Joins a servo motor to a planetary reducer on a robot's shoulder. Heights run from the reducer's rear face.

- Reducer: 56 mm spigot, 4 high; four M6 threads on 72, at 45°; body 92 across.
- Motor face at 74: 110 mm pilot, 3 high; four M8 on 145, at 45°; frame 120 square; 8.4 kg, overhung.
- Inside, a 48 mm clamp hub turns between 27 and 45. Its M6 screw lies at height 36, 17 mm off the axis, and is tightened from the side with a 5 mm key after the motor is in. The opening must close afterwards.
- Cables pass one side: stay within 60 mm of the axis there, up to height 25.
- Shaft and hub must run true to each other.
- 450 a year, indoors.

Alignment decides the set-up: the 56 mm bore is open from the motor's side, so it and the 110 mm pilot are finished in one clamping. The part is milled from a 6061 block. At 450 a year that needs no casting tool.

The first 27 mm is a neck, 90 mm across flats, which leaves the cables their room. Above it a block 128 mm square and 47 high gives the M8 threads 16 mm of depth. An 88 mm pocket goes down to a floor at 30, where the heads of the four M6 screws sit beside the clamp hub.

Two M8 side holes at height 36 lie half a turn apart, each 17 mm off the axis. Either can serve the clamp screw, so the adapter fits both ways round. M8 set screws close them.

CAD program (build123d, mm):

```python
"""Motor adapter."""

import math
from functools import cache
from types import SimpleNamespace as Sizes
from build123d import *

PITCH = {3: 0.5, 4: 0.7, 5: 0.8, 6: 1, 8: 1.25}
TAP_DRILL = {3: 2.5, 4: 3.3, 5: 4.2, 6: 5, 8: 6.8}
CLEARANCE = {3: 3.4, 4: 4.5, 5: 5.5, 6: 6.6, 8: 9}
DRILL_POINT = 0.3  # times the diameter, 118 degrees
LEAD_IN = 0.5
EDGE_BREAK = 0.5  # on the cut edges that a hand or a cable meets
MOTOR_THREAD = 16
MOTOR = Sizes(frame=120, notch=39, edge=6, flange=12, pilot=110, pcd=145, screw=8, shaft=22, shaft_out=55, front=30, rear=140, length=183,
              cap_d=84, cap_h=36, cap_edge=3, bore=108, gap=44, stack=60, front_bearing=(25, 52, 15), rear_bearing=(20, 47, 14), encoder=(48, 27))
GEAR = Sizes(output=63, recess=31.5, output_pcd=50, pilot=90, flange_d=118, flange_at=30, flange_t=8, pcd=109, body=92, length=115,
             bearing=(50, 72, 15), bearing_at=(15, 62), ring=76, suns=(14.6, 19), stage_at=((34, 58), (82, 96)), spigot=56, rear_pcd=72,
             input_bearing=(20, 42, 12), input_at=101, clamp_at=151, clamp_d=48, clamp_w=18, clamp_offset=17, clamp_screw=6, motor_at=189)
NECK_AF, NECK_H, NECK_CUT = 90, 27, 24
BLOCK, BLOCK_CUT = 128, 14
BLOCK_H = GEAR.motor_at - GEAR.length - NECK_H
ADAPTER_POCKET, ADAPTER_FLOOR, ADAPTER_PILOT_H = 88, 30, 6
ACCESS_AT = GEAR.clamp_at - GEAR.length
BOTTOM = (Align.CENTER, Align.CENTER, Align.MIN)
TOP = (Align.CENTER, Align.CENTER, Align.MAX)


def polar(r, angle):
    return r * math.cos(math.radians(angle)), r * math.sin(math.radians(angle))


def circle_of(pcd, count, first=0):
    return [polar(pcd / 2, first + k * 360 / count) for k in range(count)]


def turned(point, angle):
    """A point of the plan, turned about the centre."""
    return polar(math.hypot(*point), math.degrees(math.atan2(point[1], point[0])) + angle)


def half_section(*points):
    """A section through (radius, z) points, to revolve about Z."""
    with BuildSketch(Plane.XZ) as section:
        Polygon(*points, align=None)
    return section.sketch


def clipped_square(size, cut):
    """The corners of a square with its corners cut off at 45 degrees."""
    return [turned(p, a) for a in (0, 90, 180, 270) for p in ((size / 2, size / 2 - cut), (size / 2 - cut, size / 2))]


def drilled_depth(d, thread):
    return thread + 3 * PITCH[d]


@cache
def drilled(d, depth):
    """A blind hole, down from z = 0, with the drill's point."""
    with BuildPart() as hole:
        revolve(half_section((0, 0), (d / 2, 0), (d / 2, -depth), (0, -depth - DRILL_POINT * d)), Axis.Z)
    return hole.part


@cache
def tapped(d, thread):
    """A blind tapped hole, down from z = 0."""
    with BuildPart() as hole:
        add(drilled(TAP_DRILL[d], drilled_depth(d, thread)))
        Cylinder(d / 2, thread, align=TOP)
    return hole.part


@cache
def bore(d, depth, both=False):
    """A fitting bore, down from z = 0, with a lead-in at its mouth or at both ends."""
    r, far = d / 2, LEAD_IN if both else 0
    foot = [(r, far - depth), (r + far, -depth)] if both else [(r, -depth)]
    with BuildPart() as hole:
        revolve(half_section((0, 0), (r + LEAD_IN, 0), (r, -LEAD_IN), *foot, (0, -depth)), Axis.Z)
    return hole.part


REAR_HOLES = circle_of(GEAR.rear_pcd, 4, 45)
MOTOR_HOLES = circle_of(MOTOR.pcd, 4, 45)

top = NECK_H + BLOCK_H
with BuildPart() as adapter:
    with BuildSketch():
        Polygon(*clipped_square(NECK_AF, NECK_CUT), align=None)
    extrude(amount=NECK_H)
    with BuildSketch(Plane.XY.offset(NECK_H)):
        Polygon(*clipped_square(BLOCK, BLOCK_CUT), align=None)
    extrude(amount=BLOCK_H)
    chamfer([edge for face in adapter.faces().filter_by(Plane.XY) for edge in face.outer_wire().edges()], EDGE_BREAK)
    with Locations((0, 0, top)):
        add(bore(MOTOR.pilot, ADAPTER_PILOT_H), mode=Mode.SUBTRACT)  # the motor is 120 square, with the flange pattern of a 130 frame: pilot 110 H7, four M8 on 145
        Cylinder(ADAPTER_POCKET / 2, top - ADAPTER_FLOOR, align=TOP, mode=Mode.SUBTRACT)
        with Locations(*MOTOR_HOLES):
            add(tapped(8, MOTOR_THREAD), mode=Mode.SUBTRACT)
    add(bore(GEAR.spigot, ADAPTER_FLOOR), rotation=(180, 0, 0), mode=Mode.SUBTRACT)
    with Locations(*REAR_HOLES):
        Hole(CLEARANCE[6] / 2)
    for angle in (0, 180):
        with Locations(Rot(0, 0, angle) * Plane.YZ.location * Pos(-GEAR.clamp_offset, ACCESS_AT)):
            Cylinder(8 / 2, BLOCK, align=BOTTOM, mode=Mode.SUBTRACT)

result = adapter.part
```
